Two leads insulated with glass braid, each 2.7 mm thick, come out of one end of a resistor's aluminium channel, which must be closed round them to IP54 and hold them against a 40 N pull each. The channel is 24 x 23 mm inside with 1 mm corner radii. Measured inward from its end, a screw's washer reaches to 11.5 mm and the set filler begins at 26 mm. One lead starts on the channel's axis and the other 6.3 mm to the side and 6.3 mm above it, both 33 mm in; they must leave 6 mm to that side, 1.3 and 6.3 mm above the axis, slanting 10° away from the screw. It gets as hot as 225 °C, and 20,000 are made yearly.

The leads curve, so a moulded plug with straight holes wouldn't fit, and rubber would age at 225 °C. I spread a stiff, water-repellent resistor cement round the leads, level it on the filler and bake it. It takes the shape of channel and leads, and keys into the leads' glass braid.

- **Thickness:** 12 mm, from the filler at 26 mm to a face 14 mm inside the channel. That leaves 2.5 mm to the washer.
- **Pull:** the bond round one lead is at least π x 2.7 x 12 = 102 mm², so 40 N makes 0.39 MPa. That needs a pull test, hot and cold.
- **Spacing:** the leads leave one above the other, 5 mm apart, with 2.3 mm of cement between them and almost 4 mm to the nearest wall. Each is wetted all round, so no gap runs along between the two.

The model, in build123d:

```python
"""Lead seal. Closes round each lead, and keys into its braid.

The finished seal's origin is on the channel's axis at the seal's outer face, 14 mm inside the channel's end:
z points inward, y up, and x to the side where the leads leave. Names in _X count inward from the channel's end.
The resistor's core, caps, pins, end plates and splices lie behind the seal in the filler, which a liner wraps.
Their sizes only place the leads' inner ends, the height at which the leads leave, and the filler's start.
"""

from build123d import *

LENGTH, WIDTH, HEIGHT = 260, 36, 27
WALL, BORE_R = 2, 1
FIN_HEIGHT = 4
TUBE_W = WIDTH - 2 * FIN_HEIGHT
BORE_W, BORE_H = TUBE_W - 2 * WALL, HEIGHT - 2 * WALL
CORE_D = 16
CORE_L = 183
CAP_T = 0.4
CAP_GRIP = 0.08  # interference: each cap is pressed on until its floor meets the core
PIN_D = 1.1
PIN_OUT = 13
WELD_SINK = 0.04  # the pin's set-down on the lead cap's wall
PIN_ANGLE = 45  # the pin lies in a corner of the bore, clear of the end plate
SPLICE_L = 9
SPLICE_STOP = 1
CRIMP_L = (SPLICE_L - SPLICE_STOP) / 2
CAP_D, ELEMENT_L = CORE_D - CAP_GRIP + 2 * CAP_T, CORE_L + 2 * CAP_T
LINER_L = 214
PLATE_FLOOR = 5
SETBACK, FAR_SEAL_L = 14, 6
LEAD_D, LEAD_STRAIGHT = 2.7, 3  # the room that a lead takes, and its straight run from the splice
EXIT_Y, EXIT_PITCH = 6, 5  # the leads leave the seal one above the other
EXIT_YAW = 10
AXIS_Z = LEAD_D + HEIGHT / 2
FAR_SEAL_X = LENGTH - SETBACK - FAR_SEAL_L
RETURN_CAP_X = FAR_SEAL_X - PLATE_FLOOR
LEAD_CAP_X = RETURN_CAP_X - ELEMENT_L
PIN_X = LEAD_CAP_X - PIN_OUT
SPLICE_X = PIN_X + CRIMP_L - SPLICE_L
LINER_X = FAR_SEAL_X - LINER_L
TO_LEADS = (-1, 0, 0)
PIN_OFFSET = Vector(0, (CAP_D + PIN_D) / 2 - WELD_SINK, 0).rotate(Axis.X, PIN_ANGLE)
ROD_END = Vector(SPLICE_X, 0, AXIS_Z)
PIN_END = ROD_END + PIN_OFFSET
PIN_EXIT = Vector(SETBACK, EXIT_Y, PIN_END.Z)
ROD_EXIT = PIN_EXIT - (0, 0, EXIT_PITCH)
EXIT_WAY = Vector(TO_LEADS).rotate(Axis.Z, -EXIT_YAW)


def bedded_way(splice, out):
    """A lead's way from its splice to the seal's face."""
    bend = splice - (LEAD_STRAIGHT, 0, 0)
    return Wire([Line(splice, bend), Spline(bend, out, tangents=[TO_LEADS, EXIT_WAY]), Line(out, out + EXIT_WAY)])


def bedded_leads():
    """The room that both leads take in the cement."""
    with BuildPart() as room:
        for splice, out in ((PIN_END, PIN_EXIT), (ROD_END, ROD_EXIT)):
            with BuildSketch(Plane(splice, z_dir=TO_LEADS)):
                Circle(LEAD_D / 2)
            sweep(path=bedded_way(splice, out))
    return room.part


def on_axis(x, way=1, aside=(0, 0, 0)):
    """A place in the bore: the piece's z points along +x or -x, its y upward."""
    return Plane(Vector(x, 0, AXIS_Z) + aside, x_dir=(0, way, 0), z_dir=(way, 0, 0)).location


leads = on_axis(SETBACK).inverse() * bedded_leads()
with BuildPart() as seal:
    with BuildSketch():
        RectangleRounded(BORE_W, BORE_H, BORE_R)
    extrude(amount=LINER_X - SETBACK)
    add(leads, mode=Mode.SUBTRACT)

result = seal.part
```
